- The job: close one quarter of a model submarine's tapering stern. One sits upper port; the other, turned over, sits lower starboard.
- Datum: seam with the forward skin, hull centre plane, mid-height of the side beam.
- Forward skin to continue: side 27.7 mm outboard up to 8 mm high, then a quarter ellipse to 27.7 mm high at 16 mm outboard.
- Side beam: 24 mm outboard, top at 3.9 mm. Pins rise at 20 and 36 mm aft; their lips catch at 11.1 mm height.
- A cross beam ends 27.7 mm outboard, from 80.3 to 87.7 mm aft and 4.1 to 11.9 mm high. It must pass inside.
- Deck blocks reach 19.9 mm outboard from 24 to 80 mm aft. Their top falls from about 25 to 13 mm.
- Hatch pivot: crosswise friction pin, 12 mm aft, 24 mm high, entered from 12 mm outboard; 4 N mm.
- Two a year, used dry.

The cross beam's end sets the side shape. A skin 1.3 mm thick that ran straight aft would have its inner face at 26.4 mm and hit the beam at 27.7. I lean the side outboard by 1.6 mm over the 88 mm length, which leaves about 0.2 mm at the beam's mid-height. The skin curves in above that and almost touches the beam's upper edge, so that spot is eased by hand.

The top edge slopes from 27.8 mm high near the seam to 16.3 mm at 81 mm aft, following the deck down. Behind 17 mm I cut the top flange back to 20.2 mm outboard, so the deck blocks drop in with 0.3 mm to spare.

Forward of that cut the full section remains. It holds a boss for the hatch pivot, with a scoop outside it. The foot has seven holes at 8 mm pitch, from 20 to 68 mm; the pins use two.

It is printed in resin with the skin upward, and the pin holes are reamed to 4.85 mm.

CAD program (CadQuery, mm):

```python
"""Left fairing."""

import math
import cadquery as cq

P = 8  # hole and stud pitch
PLAY = 0.2  # between neighbouring elements
BEAM_W = 7.4
BEAM_T = 7.8
HOLE_D = 4.85
RECESS_D, RECESS_DEPTH = 6.2, 0.8  # counterbore for a pin's collar and lips
SIDE_Y, EDGE_Y, EDGE_Z = 3 * P, 2 * P, 3 * P  # side beams; the panels' upper row of holes
PANEL_L, SKIN, END_BOSS = 11 * P, 1.3, 7.3
PANEL_FOOT, PANEL_SHELF = P / 2 + PLAY / 2, 11.1  # the row of holes along the lower edge
FOOT_RECESS_L = 6.6  # its counterbores are slots, so that the pins' collars find room along the printed row
POCKET_W, POCKET_Z, POCKET_R = 7, 18.8, 2.5  # scoop round each cross hole
FAIRING_CROSS_X, FAIRING_FLARE = 1.5 * P, 1.6
FAIRING_HOLES = [(k + 0.5) * P for k in range(2, 9)]
FAIRING_EDGE = [(16, 27.8), (81, 16.3), (86, 8.5), (83.5, 4)]  # side view, from the seam
FAIRING_OPEN = (17, 20.2)  # aft and inboard of this it has no top flange


def sin(degrees):
    return math.sin(math.radians(degrees))


def cos(degrees):
    return math.cos(math.radians(degrees))


def turned(*profile):
    """A body of revolution from (radius, length) points."""
    return cq.Workplane("XZ").polyline(profile).close().revolve(360, (0, 0, 0), (0, 1, 0))


def pin_hole(thick=BEAM_T, d=HOLE_D, recess=RECESS_D):
    floor, top = thick / 2 - RECESS_DEPTH, thick / 2 + 0.1
    half = [(d / 2, floor), (recess / 2, floor), (recess / 2, top), (0, top)]
    return turned(*[(r, -z) for r, z in half[::-1]], *half)


def pin_socket():
    """A pin hole with one counterbore: its mouth is at z = 0."""
    return turned((0, 0), (RECESS_D / 2, 0), (RECESS_D / 2, RECESS_DEPTH), (HOLE_D / 2, RECESS_DEPTH), (HOLE_D / 2, P), (0, P))


def panel_section(inset=0, room=False):
    """A quarter ellipse from the lower row of holes to the upper one. room: open toward the hull's middle."""
    side, top = SIDE_Y + BEAM_W / 2 - inset, EDGE_Z + BEAM_W / 2 - inset
    inner, low, lean = (0, 0, 0.3) if room else (EDGE_Y - BEAM_W / 2, PANEL_FOOT, -0.15)
    return (
        cq.Workplane("YZ")
        .moveTo(side, P)
        .ellipseArc(side - EDGE_Y, top - P, 0, 90)
        .lineTo(inner, top + lean)
        .lineTo(inner, low)
        .lineTo(side, low)
        .close()
    )


def panel_prism(start, end, flare, inset=0, room=False):
    """The section drawn along x. It moves outboard by flare in a panel's length."""
    way = cq.Vector(1, flare / PANEL_L, 0)
    section = panel_section(inset, room).val().translate(way * start)
    return cq.Workplane(obj=cq.Solid.extrudeLinear(section, [], way * (end - start)))


def panel_rib(x0, x1, z0, z1, y):
    """A block that stands in from the skin as far as y."""
    return cq.Workplane(origin=((x0 + x1) / 2, y, (z0 + z1) / 2)).box(
        abs(x1 - x0), 4 * P - y, z1 - z0, centered=(True, False, True)
    )


def hull_panel(start, end, flare, holes, ends, cross_holes, dimple):
    """ends: (x, way inward) of each end that has its two lengthwise holes."""
    r, inboard = BEAM_W / 2, EDGE_Y - BEAM_T / 2
    room = panel_prism(start - 1, end + 1, flare, SKIN, room=True)
    room = room.cut(panel_rib(holes[0] - P / 2, holes[-1] + P / 2, -1, PANEL_SHELF, SIDE_Y - r))
    for x, way in ends:
        room = (
            room.cut(panel_rib(x - way * 2, x + way * (END_BOSS - 0.4), EDGE_Z - r + 0.15, EDGE_Z + r + 1, EDGE_Y - r))
            .cut(panel_rib(x - way * 2, x + way * (END_BOSS - 0.4), -1, P + r, SIDE_Y - r))
            .cut(panel_rib(x - way * 2, x + way * SKIN, -1, EDGE_Z, SIDE_Y - r + 0.2))
        )
    for x in cross_holes:
        end_x, way = min(ends, key=lambda end: abs(end[0] - x))
        room = (
            room.cut(panel_rib(end_x + way * (END_BOSS - 1), x + way * (POCKET_W / 2 + 1), POCKET_Z - 1.1, 4 * P, EDGE_Y + BEAM_T / 2 - 1.1))
            .cut(cq.Workplane("XZ", origin=(x, inboard, EDGE_Z)).circle(r - 0.1).extrude(-P))
            .cut(panel_rib(x - 2, x + 2, EDGE_Z, 4 * P, EDGE_Y - 2))
        )

    p = panel_prism(start, end, flare).cut(room)
    for x, way in ends:
        # the bosses at the ends are round, like the ends of a beam
        end_holes = [(EDGE_Y, EDGE_Z), (SIDE_Y, P)]
        bosses = cq.Workplane("YZ", origin=(x, 0, 0)).pushPoints(end_holes).circle(r - 0.04).extrude(way * END_BOSS)
        corners = (
            cq.Workplane("YZ", origin=(x, 0, 0))
            .moveTo(EDGE_Y - P / 2 - 1, EDGE_Z)
            .rect(P + 2, P + 2)
            .moveTo(SIDE_Y + P / 2, P / 2)
            .rect(P, P)
            .extrude(way * END_BOSS)
        )
        p = p.cut(corners.cut(bosses))
        gap = (holes[0] - P / 2 - 0.3 if way > 0 else holes[-1] + P / 2 + 0.3) - x - way * (END_BOSS - 0.1)
        p = p.cut(
            cq.Workplane(origin=(x + way * (END_BOSS - 0.1) + gap / 2, SIDE_Y + P / 2, PANEL_FOOT)).box(abs(gap), P, 3.2)
        )
        for y, z in end_holes:
            p = p.cut(pin_socket().rotate((0, 0, 0), (0, 1, 0), way * 90).translate((x, y, z)))

    foot = cq.Workplane(origin=(0, 0, PANEL_FOOT)).pushPoints([(x, SIDE_Y) for x in holes])
    p = p.cut(foot.slot2D(FOOT_RECESS_L, RECESS_D).extrude(RECESS_DEPTH))
    foot = cq.Workplane(origin=(0, 0, PANEL_FOOT)).pushPoints([(x, SIDE_Y) for x in holes])
    p = p.cut(foot.circle(HOLE_D / 2).extrude(P))

    for x in cross_holes:
        scoop = (
            cq.Workplane(origin=(x, EDGE_Y + BEAM_T / 2, POCKET_Z))
            .box(POCKET_W, P, EDGE_Z - POCKET_Z, centered=(True, False, False))
            .edges("|Y and <Z")
            .fillet(POCKET_R)
            .union(cq.Workplane("XZ", origin=(x, EDGE_Y + BEAM_T / 2, EDGE_Z)).circle(POCKET_W / 2).extrude(-P))
        )
        p = (
            p.cut(scoop)
            .cut(pin_hole().rotate((0, 0, 0), (1, 0, 0), 90).translate((x, EDGE_Y, EDGE_Z)))
            .cut(cq.Workplane(origin=(x, EDGE_Y + BEAM_T / 2, POCKET_Z + 0.8)).box(3, 3, 1))
        )

    x, angle = dimple
    a, b = SIDE_Y + r - EDGE_Y, EDGE_Z + r - P
    spot = cq.Vector(x, EDGE_Y + a * cos(angle) + flare * x / PANEL_L, P + b * sin(angle))
    centre = spot + cq.Vector(0, b * cos(angle), a * sin(angle)).normalized() * 5.65
    return p.cut(cq.Workplane().sphere(6).translate(centre))


def make_right_fairing():
    p = hull_panel(PLAY / 2, PANEL_L, FAIRING_FLARE, FAIRING_HOLES, [(PLAY / 2, 1)], [FAIRING_CROSS_X], (14, 4))
    beyond = (
        cq.Workplane("XZ")
        .polyline([*FAIRING_EDGE, (PANEL_L + 1, FAIRING_EDGE[-1][1]), (PANEL_L + 1, FAIRING_EDGE[0][1])])
        .close()
        .extrude(-4 * P)
    )
    opening = cq.Workplane(origin=(FAIRING_OPEN[0], 0, 2 * P)).box(PANEL_L, FAIRING_OPEN[1], 2 * P, centered=False)
    return p.cut(beyond).cut(opening)


result = make_right_fairing().mirror("XZ")
```
